A sealed 12 V battery lies on its side in the robot's cage, on top of a single beam. It needs something to sit in that keeps it from sliding.

The battery is 94 mm wide (x), 151 mm long (y) and 65 mm high, and weighs 2.3 kg. The datum is the middle of its underside. The beam runs along y with its axis at x = +10; it is 25.4 mm wide and has a slot for M3 T-nuts in its top. The terminals are on the -x side at y = -61.5, the lower one 14 mm up, and their plugs stick out 15 mm. A strap 25 mm wide holds the battery down. It goes round battery and beam at y = +22. Hook-and-loop pads 3 mm thick lie under the battery.

Allow for 3 g bumps, about 68 N in any direction. Two robots a year.

The strap holds the battery down, so the tray only has to stop it sideways. A floor with four short lips does that, laser-cut from 2 mm 5052-H32, folded and anodised black. Separate lips need no corner joints.

The lips stand 0.5 mm off the battery at each side and rise 12 mm from the tray's underside. With the floor and pads below it, the battery overlaps them by 7 mm. The side lips are 40 mm wide and lie between y = -35 and +5. That leaves the terminals free at one end and the strap at the other. The end lips are 24 mm wide and sit over the beam.

At y = +22 each side of the floor is cut in by 8 mm over 27 mm, so the strap runs in a waist and can't wander. Three M3 screws, 55 mm apart, follow the beam's axis, 10 mm off the tray's middle. Their low heads stay beneath the battery, within the pads' 3 mm.

The model, in CadQuery:

```python
"""Battery tray. z = 0 is its own underside, 5 mm below the battery's; x and y start from the battery's middle."""

import math

import cadquery as cq

X, Y, Z = cq.Vector(1, 0, 0), cq.Vector(0, 1, 0), cq.Vector(0, 0, 1)  # to the robot's left, rearward, up
SIDES = (1, -1)  # left, right
CLEAR = {3: 3.4, 4: 4.5, 5: 5.5, 6: 6.6}  # clearance holes
PLATE_T, PLATE_R = 2, 3
BATTERY = (94, 151, 65)
BATTERY_AT = (-10, 143)
TRAY_PLAY = 0.5
TRAY_R = 2
TRAY_LIP = 12
TRAY_WAIST = 8
TRAY_SCREWS = (-55, 0, 55)
TRAY_SIDE_LIP, TRAY_END_LIP = (-15, 40), (-BATTERY_AT[0], 24)  # middle and width
STRAP_W = 25
STRAP_Y = 165

TRAY_W, TRAY_L = (size + 2 * (TRAY_PLAY - TRAY_R) for size in BATTERY[:2])
TRAY_LIPS = [((s * TRAY_W / 2, TRAY_SIDE_LIP[0], 0), X * s, TRAY_SIDE_LIP[1]) for s in SIDES]  # where each bend begins, outward, and its width
TRAY_LIPS += [((TRAY_END_LIP[0], s * TRAY_L / 2, 0), Y * s, TRAY_END_LIP[1]) for s in SIDES]


def tray_floor():
    waist = (  # the strap's waist
        cq.Workplane("XY")
        .pushPoints([(s * TRAY_W / 2, STRAP_Y - BATTERY_AT[1]) for s in SIDES])
        .box(2 * TRAY_WAIST, STRAP_W + 2, PLATE_T, centered=(True, True, False))
        .edges("|Z")
        .fillet(1)
    )
    return (
        cq.Workplane("XY")
        .box(TRAY_W, TRAY_L, PLATE_T, centered=(True, True, False))
        .edges("|Z")
        .fillet(PLATE_R)
        .cut(waist)
        .faces(">Z")
        .workplane(origin=(0, 0, 0))
        .pushPoints([(-BATTERY_AT[0], y) for y in TRAY_SCREWS])
        .hole(CLEAR[3])
    )


def tray_lip(origin, outward, width):
    rise, c = TRAY_R + PLATE_T, math.sqrt(0.5)
    return (
        cq.Workplane(cq.Plane(origin=origin, xDir=outward, normal=outward.cross(Z)))
        .moveTo(0, 0)
        .threePointArc((rise * c, rise - rise * c), (rise, rise))
        .lineTo(rise, TRAY_LIP)
        .lineTo(TRAY_R, TRAY_LIP)
        .lineTo(TRAY_R, rise)
        .threePointArc((TRAY_R * c, rise - TRAY_R * c), (0, PLATE_T))
        .close()
        .extrude(width / 2, both=True)
    )


part = tray_floor()
for origin, outward, width in TRAY_LIPS:
    part = part.union(tray_lip(origin, outward, width))

result = part
```
